We need a support on each side of the robot's hull floor, to hold two batteries and an equipment plate clear of any water that gets in.

All places run rearward from the first battery screw, in mm:
- Batteries, 46 kg each, half on each support: M8 × 16 screws at 0, 120, 205 and 325, through 5 mm feet.
- Equipment plate, 6 mm thick: M8 × 16 screws at 700 and 1,000.
- The floor is the flat 4 mm bottom of a welded mild-steel hull, which is coated as a whole. It is free from -55 to 1,140.
- Two cross walls, at 379 and 641, have notches 44 wide and 17 high for the support.

The batteries are lowered in from above and come out for service. The robot leans up to 20°. Make 240 a year.

The screws need thread. The 4 mm floor would give an M8 only three turns, so the support has to bring its own depth. A flat bar 40 × 15 does that: 11 mm of thread under the battery feet and 10 mm under the plate. It also lifts everything 15 mm off the floor.

Mild steel S235 welds to the hull and takes the same coat. The bar is bought in its final section, so sawing to 1,070 mm and tapping six M8 holes is all the work.

One bar carries all three units, so their holes share one datum and do not depend on welding separate blocks in line. It starts 45 mm before the first screw and ends 25 mm after the last, inside the flat floor. In the notches it has 2 mm at each side and above. The holes go right through the bar, so they are simple to tap. Once the bar is welded down, the floor closes them at 15 mm. The M8 × 16 screws end 4 mm above it under the battery feet and 5 mm under the plate; longer ones must not be used, as a 20 mm screw would already touch the floor under the feet.

The part in CadQuery (millimetres):

```python
"""Floor rail. y runs rearward, with the first battery screw at y = -635; z = 0 is the top of the hull's floor."""

import cadquery as cq

SIDES = (1, -1)
RAIL_W = 40
RAIL_H = 15
RAIL_Y = (-680, 390)
BATTERY_Y = (-370, -575)
BATTERY_HOLES = 120
TRAY_PLATE_Y = 215
TRAY_HOLES = 300

holes = [
    (0, y + k * span / 2)
    for y, span in (*[(y, BATTERY_HOLES) for y in BATTERY_Y], (TRAY_PLATE_Y, TRAY_HOLES))
    for k in SIDES
]

result = (
    cq.Workplane("XY")
    .center(0, sum(RAIL_Y) / 2)
    .rect(RAIL_W, RAIL_Y[1] - RAIL_Y[0])
    .extrude(RAIL_H)
    .faces(">Z")
    .workplane(origin=(0, 0, RAIL_H))
    .pushPoints(holes)
    .hole(8)
)
```
